Two 2.3 kg lead batteries lie side by side in a robot's hull, 6 mm apart, and must stay put on rough ground and if the robot rolls onto its back. Between them stand two posts with M3 threads in their tops, 25 mm ahead of and behind the batteries' middle, which end 2 mm above the batteries; each battery is 94 mm wide and 151 mm long. Terminals and leads rise in the gap from 53 mm ahead and behind, the two front leads then run back to their socket 5.5 mm above the level of the posts' tops, the deck is 13 mm above the posts, and whoever changes the batteries should have little to undo. We need 25 a year of the part that holds both down.

One plate across both batteries, on two screws, is the least to undo. It is 120 mm wide, so it covers more than half of each battery's width, and 70 mm long, which keeps it 18 mm from the terminals and from the leads where they rise. The two front leads cross over it with 2.5 mm to spare, and are laid aside before it is lifted off.

The plate rests on the posts, so the screws can be pulled tight without crushing a battery. The 2 mm below it takes 3 mm foam pads, glued on and squeezed by 1 mm, which hold the batteries without rattle.

Upside down, each battery presses with 23 N about 50 mm from the middle. Across the two holes, 3 mm sheet has 95 mm³ of section modulus, so the stress is 12 MPa, and a jolt of five times that is still harmless.

It is laser-cut from 5052 with 6 mm corners and two 3.4 mm holes, and tumbled so that it cuts neither hands nor leads. Plate and screw heads fit under the deck.

The part in build123d (millimetres):

```python
"""Battery clamp."""

from build123d import *

CLEAR = {2: 2.4, 2.5: 2.9, 3: 3.4, 4: 4.5, 5: 5.5, 6: 6.6, 8: 9}
BATTERY_Y = 209
BATTERY_POSTS = [(0, BATTERY_Y - 25), (0, BATTERY_Y + 25)]
BATTERY_CLAMP = (120, 70, 3)
PZ = (0, 0, 1)
BELOW = (Align.CENTER, Align.CENTER, Align.MAX)


def at(way, points):
    """Places on a face that looks along way."""
    return [Plane(p, z_dir=way).location for p in points]


def on_top(z, points):
    return at(PZ, [(x, y, z) for x, y in points])


def moved(points, dx, dy):
    return [(x + dx, y + dy) for x, y in points]


def drilled(places, d, depth, mouth=0):
    with Locations(*places):
        Cylinder(d / 2, depth, align=BELOW, mode=Mode.SUBTRACT)
        if mouth:
            Cone(d / 2, d / 2 + mouth, mouth, align=BELOW, mode=Mode.SUBTRACT)


with BuildPart() as clamp:
    with BuildSketch():
        RectangleRounded(*BATTERY_CLAMP[:2], 6)
    extrude(amount=BATTERY_CLAMP[2])
    drilled(on_top(BATTERY_CLAMP[2], moved(BATTERY_POSTS, 0, -BATTERY_Y)), CLEAR[3], BATTERY_CLAMP[2])

result = clamp.part
```
